We need the gear that turns a welding table through its toothed bearing ring: 60 a year, up to 3.4 rpm, both ways, greased, inside a sheet guard.

Heights are from the shoulder of the upright shaft on which it sits.

- Shaft: 50 mm, up to height 90, with a 2 mm radius at the shoulder. Two opposite keys, 14 wide and 80 long, stand 3.5 mm out. A washer, 64 across and 6 thick, is screwed on the end and must clamp the gear.
- Ring: 135 teeth of module 5, pressure angle 20°, from height 55 to 95. Centre distance 387.5 mm, backlash 0.2 to 0.35 mm.
- Guard: lid at height 100, wall 66 mm from the axis. From 27 to 34, sheets surround the shaft with an 88 mm hole.

At the motor's overload the shaft brings 1340 N m, which is 26.8 kN on the teeth. The gear must come off with a puller. Before that, the guard is unscrewed, which opens the hole in the sheets to one side, and the shaft is slid out sideways with the gear on.

The centre distance leaves 2 x 387.5 / 5 - 135 = 20 teeth, enough to avoid undercut. At overload the tooth root sees about 26,800 / (40 x 5 x 0.32) = 420 N/mm², more than plain carbon steel should carry. Hence 42CrMo4, quenched and tempered, then turned and hobbed. The teeth are cut 0.3 mm thin for the backlash.

The toothed part is 60 mm long and covers the ring's full 40. Below it a boss, 80 mm across and 36 long, does three jobs. It passes the 88 mm hole in the sheets, where the 110 mm teeth would not. It lengthens the bore to 91 mm, so the 80 mm keys fit. And it leaves a ledge under the teeth for the puller's claws.

Two keyways share the torque: 26.8 kN per key on 66 x 3.5 mm is 116 N/mm².

The top is recessed 5 mm deep and 66 across, so the end washer stands only 1 mm above the teeth and clears the guard's lid by 3. Chamfers of 2.5 mm at the bore clear the shaft's radius.

The model, in build123d:

```python
"""Pinion, with z = 0 at the underside of its teeth, 36 above the shaft's shoulder. Its boss lengthens the keys, and leaves a ledge under the teeth for a puller."""

from math import acos, atan, cos, degrees, pi, radians, sin, tan
from build123d import *

GEAR_M = 5
PINION_TEETH = 20
PINION_FACE = 60
BACKLASH = 0.3
HOB_NOSE = 0.25
PRESSURE_ANGLE, DEDENDUM = 20, 1.25  # ISO 53
ROOT_R = 0.5
PINION_BORE = 50
PINION_HUB = 55
PINION_RECESS = 66
RECESS_R = 0.8
PINION_BOSS_D = 80
PINION_BOSS = 36
PINION_MOUTH = 2.5
PINION_KEY = (14, 9, 80, 5.5)
LEAD_IN = 1
Z = Vector(0, 0, 1)
ORIGIN = (0, 0, 0)
ADD = Mode.ADD
CUT = Mode.SUBTRACT
STANDING = (Align.CENTER, Align.CENTER, Align.MIN)


def at(point, along=Z, x=None):
    """A place whose z axis points along the given way."""
    return Location(Plane(origin=point, z_dir=along, x_dir=x))


def polar(radius, angle, z=0):
    return (radius * cos(radians(angle)), radius * sin(radians(angle)), z)


def both(size):
    return (-size / 2, size / 2)


def outline(points, plane=Plane.XY, radius=0):
    with BuildSketch(plane) as sketch:
        Polygon(*[p[:2] for p in points], align=None)
        if radius:
            fillet(sketch.vertices(), radius)
    return sketch.sketch


def rounded(points, plane=Plane.XY):
    """An outline whose corners may have a radius as their third number."""
    with BuildSketch(plane) as sketch:
        Polygon(*[p[:2] for p in points], align=None)
        for x, y, *radius in points:
            if radius:
                fillet(sketch.vertices().sort_by_distance((x, y, 0))[0], *radius)
    return sketch.sketch


def slab(points, thickness, plane=Plane.XY, radius=0, mode=ADD):
    extrude(outline(points, plane, radius), thickness, dir=plane.z_dir, mode=mode)


def block(xs, ys, zs, radius=0, mode=ADD):
    """A box between limits, with its upright edges rounded."""
    slab([(xs[0], ys[0]), (xs[1], ys[0]), (xs[1], ys[1]), (xs[0], ys[1])], zs[1] - zs[0], Plane.XY.offset(zs[0]), radius, mode)


def rod(diameter, length, places=(ORIGIN,), along=Z, mode=ADD):
    with Locations(*[at(p, along) for p in places]):
        Cylinder(diameter / 2, length, align=STANDING, mode=mode)


def drill(diameter, depth, places=(ORIGIN,), along=Z):
    rod(diameter, depth, places, along, CUT)


def turned(profile, point=ORIGIN, along=Z, mode=ADD):
    """Revolves a profile of (diameter, height) corners, rounded where they have a third number."""
    frame = Plane(origin=point, z_dir=along)
    section = rounded([(d / 2, *rest) for d, *rest in profile], Plane(origin=point, x_dir=frame.x_dir, z_dir=-frame.y_dir))
    return revolve(section, Axis(point, along), mode=mode)


def shaft_profile(start, steps, lead_in=LEAD_IN, root=0):
    """The profile of a shaft from (diameter, end) steps, chamfered at both ends; shoulders may have a root radius."""
    profile = [(0, start), (steps[0][0] - 2 * lead_in, start), (steps[0][0], start + lead_in)]
    for (before, z), (after, _) in zip(steps, steps[1:]):
        profile += [(d, z, root) if root and other - d > 3 * root else (d, z) for d, other in ((before, after), (after, before))]
    diameter, end = steps[-1]
    return [*profile, (diameter, end - lead_in), (diameter - 2 * lead_in, end), (0, end)]


def keyway_reach(key, diameter):
    _, height, _, depth = key
    return diameter / 2 + height - depth + 0.3


def keyed_bore(key, diameter, zs, radius=0, double=False):
    reach = keyway_reach(key, diameter)
    drill(diameter, zs[1] - zs[0], [(0, 0, zs[0])])
    block((-reach if double else 0, reach), both(key[0]), zs, radius, CUT)


def bore_mouths(diameter, zs, size=LEAD_IN):
    """Chamfers both ends of a bore."""
    for z, along in zip(zs, (Z, -Z)):
        turned([(0, 0), (diameter + 2 * size, 0), (diameter, size), (0, size)], (0, 0, z), along, CUT)


def pitch_diameter(module, teeth, helix=0):
    return module * teeth / cos(radians(helix))


def flank_angle(helix=0):
    """The pressure angle, seen in the plane of the wheel."""
    return atan(tan(radians(PRESSURE_ANGLE)) / cos(radians(helix)))


def gear_outline(module, teeth, backlash):
    """Involute teeth with the root curve that a hob leaves, the first on +x."""
    pitch, flank = pitch_diameter(module, teeth) / 2, flank_angle()
    base, top, nose = pitch * cos(flank), pitch + module, HOB_NOSE * module
    sunk = DEDENDUM * module - nose
    aside = pi * pitch / teeth / 2 - backlash / 2 + sunk * tan(flank) + nose / cos(flank)
    root = [Vector(pitch - sunk - nose * cos(a), -sunk * tan(a) - nose * sin(a)).rotate(Axis.Z, degrees((aside + sunk * tan(a)) / pitch))
            for a in [(pi / 2 - flank) * share for share in (0, 0.3, 0.55, 0.75, 0.9, 1)]]
    involute = lambda r: degrees(tan(acos(base / r)) - acos(base / r))
    half = lambda r: 90 / teeth - degrees(backlash / 2 / pitch) + involute(pitch) - involute(r)
    foot, floor = root[-1].length, degrees(aside / pitch)
    radii = [foot + (top - foot) * (k / 5) ** 1.5 for k in range(6)]
    with BuildLine() as tooth:
        for side in (-1, 1):
            Spline(*[polar(r, side * half(r)) for r in radii])
            Spline(*[(p.X, side * p.Y) for p in root])
        CenterArc(ORIGIN, top, -half(top), 2 * half(top))
        CenterArc(ORIGIN, root[0].length, floor, 360 / teeth - 2 * floor)
    return Face(Wire([edge.rotate(Axis.Z, 360 * k / teeth) for k in range(teeth) for edge in tooth.edges()]))


with BuildPart() as pinion:
    extrude(gear_outline(GEAR_M, PINION_TEETH, BACKLASH), PINION_FACE, dir=Z)
    turned(shaft_profile(-PINION_BOSS, [(PINION_BOSS_D, 0), (PINION_BOSS_D + 4 * RECESS_R, PINION_HUB)], root=RECESS_R))
    turned([(0, PINION_HUB), (PINION_RECESS, PINION_HUB, RECESS_R), (PINION_RECESS, PINION_FACE), (0, PINION_FACE)], mode=CUT)
    keyed_bore(PINION_KEY, PINION_BORE, (-PINION_BOSS, PINION_HUB), ROOT_R, double=True)
    bore_mouths(PINION_BORE, (-PINION_BOSS, PINION_HUB), PINION_MOUTH)

result = pinion.part
```
